- Job: a box that keeps the light in, over a drawer that carries dental work. It also holds lamps, fan and power supply.
- Datum: midline, front panel's face, underside of the base. The base's floor is at z = 1.5, with M4 screws from below at x = ±120.5, y = 25 and 195, and at x = 0, y = 221.5.
- Drawer: 184 mm wide, 187.3 mm over its screw heads, with a deck at z = 55 and work up to z = 140. Its front shuts at y = 2 against a rubber edge seal round the mouth.
- Slides 35 mm wide and 10 mm high, at x = ±74, run back to y = 255, with a moving cable beside them.
- Lamp carrier: M4 fixings under the roof at y = 76 and 132. Three finned sinks, 50 mm across the fins, need air from a fan above.
- Rear wall, inside at y = 214: a catch magnet at x = -62, z = 38 must hold on it. An M12 switch sits at x = -30, z = 38, a reed sensor at x = 70, worked by the drawer's second magnet at x = 62, and a 0.34 kg supply on 105 x 77 mm centres round z = 115.
- Room: 261 mm wide at the floor, 237 mm at z = 180.
- Also on the roof: M4 studs at x = ±88, y = 32 for links to the front panel, at x = 20, y = 55 for earth and at x = ±103, y = 140 for cable clips, and a 10 mm grommet hole at x = -45, y = 50 for the lamps' leads. A reflector lines the walls, with an M3 screw through each side at y = 42, z = 105.

The catch magnet decides the material: the rear wall has to be magnetic. Steel DC01, 1 mm thick, also takes the clinch nuts and studs. It is zinc plated after the fan's seat has been spot welded on.

The box is one laser-cut blank folded down from the roof, 228 mm wide and 178.5 mm high, with flanges turned out for the floor screws. The mouth is 192 x 154 mm, 4 mm wider than the drawer on each side. That leaves 2.35 mm beside the drawer's screw heads, and 0.85 mm where the seal laps 1.5 mm into the mouth. Its top comes from the roof and its jambs from the side walls, so no separate frame is needed. Its corners have a 20 mm radius, which the seal can follow.

Three roof openings of 54 x 36 mm let the fan blow on the fins. Ten slots of 34 x 8 mm low in the rear wall let the air out. They end at z = 50, 5 mm below the drawer's deck, so that direct light slipping down behind the deck lands below the hood's rear grille. Slots of 44 x 6 mm up to z = 62 would have the same area, 26 cm² in all, but would stand 7 mm above the deck and let light out in line with the grille.

Steel would screen the reed sensor from its magnet, so a 24 x 7 mm slot is cut in front of it. The lower rear corners are notched for slides and cable.

The part in FreeCAD (millimetres):

```python
"""Chamber."""

import FreeCAD as App
import Part
from FreeCAD import Vector

THIN, SHEET = 1, 1.5  # sheet gauges, each bent at a radius of one thickness
CLEAR = {3: 3.4, 4: 4.5}  # clearance holes
CLINCH = {3: 4.2, 4: 5.4}  # holes for self-clinching nuts and standoffs
BOX_HALF, BOX_FRONT, BOX_BACK, BOX_H = 114, 5, 215, 180
BOX_FLANGE, BOX_SCREW_OUT, BOX_SCREW_Y = 13.5, 6.5, (25, 195)
MOUTH_HALF, MOUTH_H, MOUTH_R = 96, 154, 20
LINER_SCREW = (42, 105)
SUPPLY_Z = 115
LINK_X = 88
LINK_Y = 32
GROMMET_HOLE, NOTCH_X = 10, 45
LAMP_LEAD_AT, ROOF_EARTH_AT, ROOF_CLIP_X, ROOF_CLIP_Y = (-45, 50), (20, 55), 103, 140
SENSOR_ASIDE, SENSOR_WINDOW = 8, (24, 7)  # a reed is blind to a pole that faces its middle
LIMIT_X = -30
SPINE_HALF, CARRIER_STUD_Y = 20, (76, 132)
SIDE_WING_Y = 104
BACK_WING_Y = 153
FIN_PITCH = 6
FINS = 9
MAGNET_X = 62
MAGNET_Z = 38
SLIDE_H = 10
SUPPLY_PITCH = (105, 77)
SENSOR_PITCH, SENSOR_EAR = 14, 7
LIMIT_D = 12

SIDES = (-1, 1)
SENSOR_X = MAGNET_X + SENSOR_ASIDE
TRAY_Z = SHEET + SLIDE_H
WINGS = [(-SPINE_HALF, SIDE_WING_Y, 90), (SPINE_HALF, SIDE_WING_Y, -90), (0, BACK_WING_Y, 0)]
BOX_SCREWS = [(s * (BOX_HALF + BOX_SCREW_OUT), y) for s in SIDES for y in BOX_SCREW_Y] + [(0, BOX_BACK + BOX_SCREW_OUT)]
SUPPLY_SCREWS = [(s * SUPPLY_PITCH[0] / 2, SUPPLY_Z + v * SUPPLY_PITCH[1] / 2) for s in SIDES for v in SIDES]
SENSOR_SCREWS = [(SENSOR_X + s * SENSOR_PITCH / 2, MAGNET_Z + SENSOR_EAR) for s in SIDES]
CARRIER_STUDS = [(0, y) for y in CARRIER_STUD_Y]
ROOF_STUDS = [(s * LINK_X, LINK_Y) for s in SIDES]
ROOF_CLIPS = [(s * ROOF_CLIP_X, ROOF_CLIP_Y) for s in SIDES]

XY = App.Placement()
XZ = App.Placement(Vector(0, 0, 0), App.Rotation(Vector(1, 0, 0), 90))  # faces -y
YZ = App.Placement(Vector(0, 0, 0), App.Rotation(Vector(1, 1, 1), 120))  # faces +x


def folded(plane, points, t, start, end):
    """A bent sheet. Seen on the plane, the points run along one face, with the metal on their left."""
    face = [Vector(x, y, start) for x, y in points]
    runs = [(b - a).normalize() for a, b in zip(face, face[1:])]
    left = [Vector(-run.y, run.x, 0) for run in runs]
    pairs = list(zip(left[:1] + left, left + left[-1:]))
    other = [p + (a + b) * (t / (1 + a.dot(b))) for p, (a, b) in zip(face, pairs)]
    bends = [(2 * t, t) if a.cross(b).z > 0 else (t, 2 * t) for a, b in pairs[1:-1]]
    bends = [(0, 0)] + bends + [(0, 0)]
    corners = [(p, r[0]) for p, r in zip(face, bends)] + [(q, r[1]) for q, r in zip(other, bends)][::-1]

    edges = []
    at = face[0]
    for i, (corner, r) in enumerate(corners[1:], 1):
        if r == 0:
            edges.append(Part.LineSegment(at, corner).toShape())
            at = corner
            continue
        u = (corners[i - 1][0] - corner).normalize()
        v = (corners[i + 1][0] - corner).normalize()
        middle = corner + (u + v) * (r * (1 - 0.5**0.5))  # all bends are square
        edges.append(Part.LineSegment(at, corner + u * r).toShape())
        at = corner + v * r
        edges.append(Part.Arc(corner + u * r, middle, at).toShape())
    edges.append(Part.LineSegment(at, face[0]).toShape())

    sheet = Part.Face(Part.Wire(edges)).extrude(Vector(0, 0, end - start))
    sheet.Placement = plane
    return sheet


def holes(wall, places, d, reach=8):
    axis = wall.Rotation.multVec(Vector(0, 0, 1))
    return [Part.makeCylinder(d / 2, 2 * reach, wall.multVec(Vector(x, y, -reach)), axis) for x, y in places]


def slot(wall, x, y, length, d, turn=0, reach=1.2):
    h, r = (length - d) / 2, d / 2
    a, b = Vector(-h, -r, -reach), Vector(h, -r, -reach)
    c, e = Vector(h, r, -reach), Vector(-h, r, -reach)
    outline = Part.Wire([
        Part.LineSegment(a, b).toShape(),
        Part.Arc(b, Vector(h + r, 0, -reach), c).toShape(),
        Part.LineSegment(c, e).toShape(),
        Part.Arc(e, Vector(-h - r, 0, -reach), a).toShape(),
    ])
    solid = Part.Face(outline).extrude(Vector(0, 0, 2 * reach))
    solid.Placement = wall.multiply(App.Placement(Vector(x, y, 0), App.Rotation(Vector(0, 0, 1), turn)))
    return solid


edge, relief, foot, horn = BOX_HALF + BOX_FLANGE, 2.5, SHEET + THIN, MOUTH_H - MOUTH_R - 5
inner = BOX_HALF - relief

chamber = folded(XZ, [(edge, foot), (BOX_HALF, foot), (BOX_HALF, BOX_H), (-BOX_HALF, BOX_H), (-BOX_HALF, foot), (-edge, foot)],
                 THIN, relief - BOX_BACK, -BOX_FRONT - relief)
chamber = chamber.fuse(
    folded(YZ, [(BOX_BACK + BOX_FLANGE, foot), (BOX_BACK, foot), (BOX_BACK, BOX_H), (BOX_FRONT, BOX_H), (BOX_FRONT, horn + 0.6)],
           THIN, -inner, inner))
jamb = folded(XY, [(MOUTH_HALF, BOX_FRONT), (BOX_HALF, BOX_FRONT), (BOX_HALF, 20)], THIN, 6, horn)
chamber = chamber.fuse(jamb).fuse(jamb.mirror(Vector(0, 0, 0), Vector(1, 0, 0))).removeSplitter()

mouth = Part.makeBox(2 * MOUTH_HALF, 10, MOUTH_H + 1, Vector(-MOUTH_HALF, 0, -1))
top_corners = [e for e in mouth.Edges if e.CenterOfMass.z > MOUTH_H - 1 and abs(e.CenterOfMass.x) > MOUTH_HALF - 1]
chamber = chamber.cut(mouth.makeFillet(MOUTH_R, top_corners))

notch_w = BOX_HALF - NOTCH_X
notches = [
    Part.makeBox(notch_w, 21, TRAY_Z + 1, Vector(s * (NOTCH_X + BOX_HALF) / 2 - notch_w / 2, BOX_BACK + 9 - 21 / 2, 0))
    for s in SIDES
]
chamber = chamber.cut(notches)  # for the slides and the drawer's cable

back = App.Placement(Vector(0, BOX_BACK, 0), XZ.Rotation)
roof = App.Placement(Vector(0, 0, BOX_H), App.Rotation())

outlet = [
    slot(back, x, 33, 34, 8, 90)
    for x in range(-100, 101, 10)
    if abs(x - LIMIT_X) > 10 and abs(abs(x) - MAGNET_X) > 20
]
chamber = chamber.cut(outlet)  # air outlet, below the drawer's deck to keep the light in
window = slot(back, SENSOR_X, MAGNET_Z - 1.5, *SENSOR_WINDOW)
chamber = chamber.cut(window)  # lets the magnet's field through to the reed

for x, y, turn in WINGS:
    opening = Part.makeBox(FINS * FIN_PITCH, 36, 2.4, Vector(-FINS * FIN_PITCH / 2, 22 - 36 / 2, -1.2))
    opening = opening.makeFillet(3, [e for e in opening.Edges if abs(e.CenterOfMass.z) < 0.1])
    opening.rotate(Vector(0, 0, 0), Vector(0, 0, 1), turn)
    opening.translate(Vector(x, y, BOX_H))
    chamber = chamber.cut(opening)  # blows on the fins

chamber = chamber.cut(
    holes(XY, BOX_SCREWS, CLINCH[4])
    + holes(back, SENSOR_SCREWS, CLINCH[3])
    + holes(roof, CARRIER_STUDS + ROOF_STUDS + [ROOF_EARTH_AT] + ROOF_CLIPS, 4)
    + holes(back, SUPPLY_SCREWS, CLEAR[3])
    + holes(YZ, [LINER_SCREW], CLEAR[3], BOX_HALF + 6)
    + holes(roof, [LAMP_LEAD_AT], GROMMET_HOLE)
    + holes(back, [(LIMIT_X, MAGNET_Z)], LIMIT_D + 0.5)
)

result = chamber.removeSplitter()
Part.show(result)
```
